The left front brush of a pool robot scrubs tiles and sweeps dirt toward an inlet at the robot's middle. This part is its replaceable scrubbing surface.

- It goes over a hard core, 113 mm long, tapering from 40 mm at the outer end to 38 mm at the inner one. It is pushed on from the inner end, without glue.
- Two keys of an end cap, 6 mm wide and 2.5 mm deep, reach a radius of 21.5 mm at the outer end and must turn it.
- The floor lies 38.2 mm below the axis. The housing above has a radius of 41 mm.
- It turns at 200 rpm, anticlockwise seen from the outer end when driving forwards.
- It may press on the floor with 1 N at most. Under water the robot bears down with only about 9 N, four such sleeves share in that, and the tracks must carry over half.
- Chlorinated water, rough plaster.
- 60,000 a year.

Scrubbing without lifting the robot calls for soft fins that only just touch. The sleeve is TPE, injection moulded with its fins round a core.

The fins reach a radius of 38.6 mm, 0.4 mm past the floor, and bend there. They stand about 15 mm clear of a 46 mm body and thin from 2.5 mm at the root to 1.4 mm at the tip. Slits of about 2 mm part each row into five blades, so that each can follow an uneven floor.

The TPE must be no harder than about 40 Shore A, or 1.7 MPa. A blade 22 mm long and 15 mm tall is thickest at the root, where it bends most, so it is about as stiff as an even one 2.2 mm thick, with a second moment of 22 × 2.2³ / 12 = 19.5 mm⁴. To lose 0.4 mm of height its tip bends aside by up to 4 mm, which takes 3 × 1.7 × 19.5 × 4 / 15³ = 0.12 N. With a wet friction of 0.3 the blade then presses on the floor with 0.12 / (0.3 + 4/15) = 0.2 N. About four blades touch at once, which makes 0.8 N of the 1 N allowed.

Ten rows twist by 80° over the length. They are 36° apart, so two or three rows touch at any moment and the drag stays even. The outer end of each row leads, which moves dirt toward the middle.

The bore tapers with the core and is 1 mm smaller, so the sleeve grips by its own stretch. Two slots in the outer end, 6.2 mm wide, take the keys.

The model, in CadQuery:

```python
"""Left front sleeve. z runs along its axis, from the inner end at z = 0 to the outer end."""

import math
import cadquery as cq

WALL = 3
DRAFT = 1
PIN_DRAFT = 0.5
TOOTH_PITCH = 10.57
DRIVE_GROOVES = 35
TRACK_T = 3.5
LUG_H = 7
DRIVE_R = DRIVE_GROOVES * TOOTH_PITCH / math.tau - TRACK_T / 2
FRONT_AXLE = (-161, DRIVE_R + TRACK_T + LUG_H)
MODULE = 1.5
PINION_Z = 12
RING_Z = 68
BRUSH_ANGLE = 224.5


def polar(centre, radius, angle):
    return centre[0] + radius * math.cos(math.radians(angle)), centre[1] + radius * math.sin(math.radians(angle))


FRONT_BRUSH = polar(FRONT_AXLE, MODULE * (RING_Z - PINION_Z) / 2, BRUSH_ANGLE)
BRUSH_BITE = 0.4  # the soft fins reach so far past the tracks, and bend on the floor
CORE_Y = (12, 125)
FRONT_FINS = (10, 80)
CORE_D = 40
KEY_W = 6
SLEEVE_BORE = 39

CORE_L = CORE_Y[1] - CORE_Y[0]


def key_slots(play=0.1, draft=DRAFT):
    """Two slots in the outer end, for the keys of the end cap."""
    return (
        cq.Workplane("XY", origin=(0, 0, CORE_L))
        .rect(CORE_D + 2 * 1.7, KEY_W + 2 * play)
        .extrude(-5, taper=draft)
    )


def brush_sleeve(axis, fins, twist):
    """A soft sleeve with slanted fins, each slit into five blades; the sign of twist is its hand."""
    blades, hub, r = 5, CORE_D / 2 + WALL, axis[1] + BRUSH_BITE
    slant, step = math.atan(math.radians(twist) * (r - 6) / CORE_L), CORE_L / blades
    reach = (step - 2.2) / 2 / math.cos(slant)
    tip = math.sqrt(r * r - (reach * abs(math.sin(slant)) + 0.7) ** 2)
    blade = (
        cq.Workplane("XY", origin=(0, 0, -reach))
        .polyline([(hub - 4.5, -1.4), (tip, -0.7), (tip, 0.7), (hub - 4.5, 1.4)])
        .close()
        .extrude(2 * reach)
        .rotate((0, 0, 0), (1, 0, 0), -math.degrees(slant))
        .val()
    )
    brush = [
        blade.moved(cq.Location((0, 0, step * (k + 0.5)), (0, 0, 1), 360 * j / fins + twist * (k + 0.5) / blades))
        for j in range(fins)
        for k in range(blades)
    ]
    inner_r = SLEEVE_BORE / 2 - CORE_L * math.tan(math.radians(PIN_DRAFT))
    bore = cq.Workplane(obj=cq.Solid.makeCone(inner_r, SLEEVE_BORE / 2, CORE_L))
    return (
        cq.Workplane("XY")
        .circle(hub)
        .extrude(CORE_L)
        .union(cq.Workplane("XY").newObject(brush))
        .cut(bore)  # stretched onto the core
        .cut(key_slots())
    )


result = brush_sleeve(FRONT_BRUSH, *FRONT_FINS)
```
